- Job: hold an oil manifold and the accumulator above it out to the side of a machine frame.
- Datum: the outer face of a frame rail, at the rail's mid-height, in the plane of the manifold's back. "Out" is away from the rail.
- Rail: 160 mm high, with four tapped M10 holes 50 and 100 mm behind the datum plane, 40 mm above and below mid-height.
- Manifold: in front of the plane, with tapped M10 holes 245 and 445 mm out, 275 and 405 mm below the datum.
- Valves: two on the manifold's outer end. Their solenoids reach through the plane to 68 mm behind it, 492 to 550 mm out, between 269 and 411 mm below the datum.
- Accumulator clamp: in front of the plane, with 9 mm holes for M8 screws 317 and 517 mm out, 55 mm below.
- Load: about 45 kg with valves, oil and hose ends, centred some 400 mm out; hoses jerk at every shot.
- Oily, warm surroundings. 20 a year.

The rail's face and the manifold's back stand at right angles, so one plate with one bend joins them without a weld. I laser-cut it from 10 mm S235, fold it and paint it.

The plate is 500 mm high, from 60 mm above the datum to 440 below, which covers both rows of manifold screws. The load's lever twists the short flange on the rail: 450 N x 400 mm = 180 N m. The upper screws hold this against the rail's face about 100 mm below them, with some 1.8 kN in all, which is light for M10.

The clamp's outer screw sits further out than any other screw. A finger 40 mm high reaches 535 mm out for it, and the plate is cut back above and below. Beside the manifold it ends 480 mm out, 12 mm short of the valves' solenoids. At 10 mm thick, the plate takes the clamp's M8 threads directly. The M10 holes are plain, because rail and manifold are tapped.

The part in OpenSCAD (millimetres):

```openscad
// Shot block arm.

$fn = 96;
eps = 0.1;

// directions, as turns of the z axis
LEFT = [0, -90, 0];
BACK = [-90, 0, 0];

CLEAR_10 = 11;  // clearance hole

BASE_HALF = 425;
BASE_POST = 100;
BASE_SIDE = BASE_HALF - BASE_POST / 2;  // middle of a side frame
FRAME_TOP = 1690;
SHOT_ARM_Y = 1060;
SHOT_ARM_Z = FRAME_TOP - 80;
SHOT_BLOCK = [-760, SHOT_ARM_Y - 70, 1180];
SHOT_BLOCK_HEIGHT = 180;
SHOT_BLOCK_SCREWS = [[-100, 100], [25, 155]];
STRAP_OFFSET = 80;
STRAP_SCREWS = [-100, 100];
SHOT_GALLERY_Y = 70 - STRAP_OFFSET;
SHOT_ACCUMULATOR = SHOT_BLOCK + [-72, SHOT_GALLERY_Y, SHOT_BLOCK_HEIGHT];
SHOT_STRAP = SHOT_ACCUMULATOR + [0, 0, 195];

ARM_LENGTH = 535;
ARM_FLANGE = 125;
ARM_T = 10;
ARM_Z = [-440, 60];

function bend_radius(t) = t < 6 ? t : 1.5 * t;

function arc(centre, r, from, to, steps = 24) =
    [for (i = [0 : steps])
        let (a = from + (to - from) * i / steps)
        centre + r * [cos(a), sin(a)]];

// Sheet along x, bent up into y at the origin.
module folded(length, flange, t, z) {
    inner = bend_radius(t);
    outer = inner + t;
    centre = [-outer, outer];
    translate([0, 0, z[0]])
        linear_extrude(z[1] - z[0])
            polygon(concat(
                [[-length, 0]],
                arc(centre, outer, -90, 0),
                [[0, flange], [-t, flange]],
                arc(centre, inner, 0, -90),
                [[-length, t]]
            ));
}

// A box between limits, centred on y; radius rounds the edges along y.
module pocket(x, y, z, radius) {
    rotate([90, 0, 0])
        linear_extrude(y, center = true)
            offset(r = radius)
                translate([x[0] + radius, z[0] + radius])
                    square([x[1] - x[0] - 2 * radius, z[1] - z[0] - 2 * radius]);
}

module drill(d, points, way, depth) {
    for (p = points)
        translate(p)
            rotate(way)
                translate([0, 0, -eps])
                    cylinder(d = d, h = depth + 2 * eps);
}

module shot_block_arm() {
    here = [-BASE_SIDE - 40, SHOT_ARM_Y, SHOT_ARM_Z];
    difference() {
        folded(ARM_LENGTH, ARM_FLANGE, ARM_T, ARM_Z);
        drill(CLEAR_10, [for (y = [50, 100], z = [-40, 40]) [0, y, z]], LEFT, ARM_T);
        pocket([-600, -480], 40, [-500, -200], 10);
        for (zs = [[-245, -75], [-35, 100]])  // a finger is left for the strap
            pocket([-600, -425], 40, zs, 10);
        drill(CLEAR_10,
              [for (x = SHOT_BLOCK_SCREWS[0], z = SHOT_BLOCK_SCREWS[1])
                  SHOT_BLOCK - here + [x, 70, z]],
              BACK, ARM_T);
        drill(8, [for (x = STRAP_SCREWS) SHOT_STRAP - here + [x, STRAP_OFFSET, 0]], BACK, ARM_T);
    }
}

shot_block_arm();
```
